Between a union nut and an 8 x 6 mm PFA tube, this piece grips and seals the tube on its spigot at up to 15 bar. From the shoulder where the tube stops, the spigot has a 6.9 mm ridge at 3 to 4.4 mm. With the nut home, the inner face of its 2 mm lip is at 5 mm; the lip's hole is 9.1 mm and the nut's bore in front of it 11 mm. The piece must slide along the tube without twisting it, must not touch the shoulder, and must not fall out of the nut when the joint is undone; 6,000 are needed a year.

The bore does the sealing. Stretched over the 6.9 mm ridge, the tube is about 8.7 mm outside with 0.90 mm of wall; an 8.2 mm bore leaves 0.65 mm and pinches it by 28%. A 1 mm long lead-in at the nose, opening to 8.8 mm, helps it climb the ridge.

The head is 10.8 mm in diameter, to slide in the nut's 11 mm bore, and 4.5 mm long, so it stops 0.5 mm short of the shoulder.

To keep it in the nut, a 9 mm tail passes through the lip and is flared to 10 mm behind it. The nut then turns around the sleeve and only pushes it. I turn the sleeve from 316 with a straight tail and flare that once it is in the nut; a wall of 0.4 mm is thin and ductile enough to take it.

The model, in OpenSCAD:

```openscad
// Sleeve. Lengths run from its nose, which lies 0.5 mm from the shoulder when the nut is home.

$fn = 96;

TIP_CHAMFER = 1;
PLAY = 0.1;  // along the axis, between the nut's lip and the start of the flare
EDGE = 0.3;  // lead-in chamfers
LIP_T = 2;
SLEEVE_D = 10.8;
SLEEVE_BORE = 8.2;
SLEEVE_HEAD = 4.5;
TAIL_D = 9;
FLARE_D = 10;
FLARE_L = 0.8;
FLARE_Z = SLEEVE_HEAD + LIP_T + PLAY;

// Half section of a round feature, from [diameter, length] points.
module section(points) {
    polygon([for (p = points) [p[0] / 2, p[1]]]);
}

SLEEVE_HEAD_OUTLINE = [
    [SLEEVE_BORE, TIP_CHAMFER],
    [SLEEVE_BORE + 2 * EDGE, 0],
    [SLEEVE_D, 0],
    [SLEEVE_D, SLEEVE_HEAD],
    [TAIL_D, SLEEVE_HEAD]
];

// With the nut home on the hexagon, its head pinches the tube's wall by a quarter over the ridge,
// and its nose stays clear of the fitting's shoulder
end = FLARE_Z + FLARE_L;

module sleeve() {
    rotate_extrude()
        section(concat(SLEEVE_HEAD_OUTLINE, [
            [TAIL_D, FLARE_Z],
            [FLARE_D, end],
            [FLARE_D - TAIL_D + SLEEVE_BORE, end],
            [SLEEVE_BORE, FLARE_Z]
        ]));
}

sleeve();
```
